A floor-standing switchboard cabinet needs a member across the top of its front, and another across its back, between the corner uprights. Sizes run from the middle of the cabinet's top edge, in the front plane.

- The uprights leave an opening 946 mm wide. Behind its ends, their flanges stand 24 mm back from the front plane.
- A corner brace at each end offers an M8 thread 360 mm from the middle and 47 mm down. Its face is 2.5 mm behind the front plane.
- The roof sheet lies on the top edge.
- The front cover starts 71 mm down.
- The front member carries a glued nameplate, 356 × 50 mm, centred 24 mm left of the middle and 34 mm down.
- It squares the frame. Lifting loads go through the corner braces.
- Indoor use; 2,000 a year.

The member has to fill the space between roof and cover, stay flat for a nameplate and keep the frame square. A channel does this: steel sheet, laser cut, with two bends and powder coating. At 2,000 a year it needs no die of its own.

The web is 2.5 mm thick, so it lies on the braces with its face in the front plane. It is 64 mm high, which leaves 7 mm to the cover. After the bends' outer radii of 5 mm, 54 mm of it is flat, enough for the 50 mm plate.

Both flanges point back. They are 23.5 mm deep over the web and stop 0.5 mm short of the uprights' flanges. The upper one supports the roof's edge. The length of 941 mm leaves 2.5 mm at each end for coating and for squaring the frame. Two 9 mm holes, 360 mm from the middle, take the M8 bolts with some play.

CAD program (CadQuery, mm):

```python
"""Header, drawn upside down: Z runs down from the cabinet's top edge, Y back from the front plane."""

import cadquery as cq

FRAME_T = 2.5
OPENING_X, REBATE = 473, 24  # the covers lie in the uprights' rebates
HEADER_H = 64
CORNER_BOLT_X = 360
CORNER_BOLT_Z = 47
CLEAR_8 = 9

length = 2 * (OPENING_X - FRAME_T)
flange = REBATE - 0.5

# bends have one thickness inside
inside = (
    cq.Workplane("XY", origin=(0, FRAME_T, FRAME_T))
    .box(length, flange - FRAME_T, HEADER_H - 2 * FRAME_T, centered=(True, False, False))
    .edges("|X and <Y")
    .fillet(FRAME_T)
)

post = (
    cq.Workplane("XY")
    .box(length, flange, HEADER_H, centered=(True, False, False))
    .edges("|X and <Y")
    .fillet(2 * FRAME_T)
    .cut(inside)
    .faces("<Y")
    .workplane(origin=(0, 0, 0))
    .pushPoints([(-CORNER_BOLT_X, CORNER_BOLT_Z), (CORNER_BOLT_X, CORNER_BOLT_Z)])
    .hole(CLEAR_8)
)

result = post
```
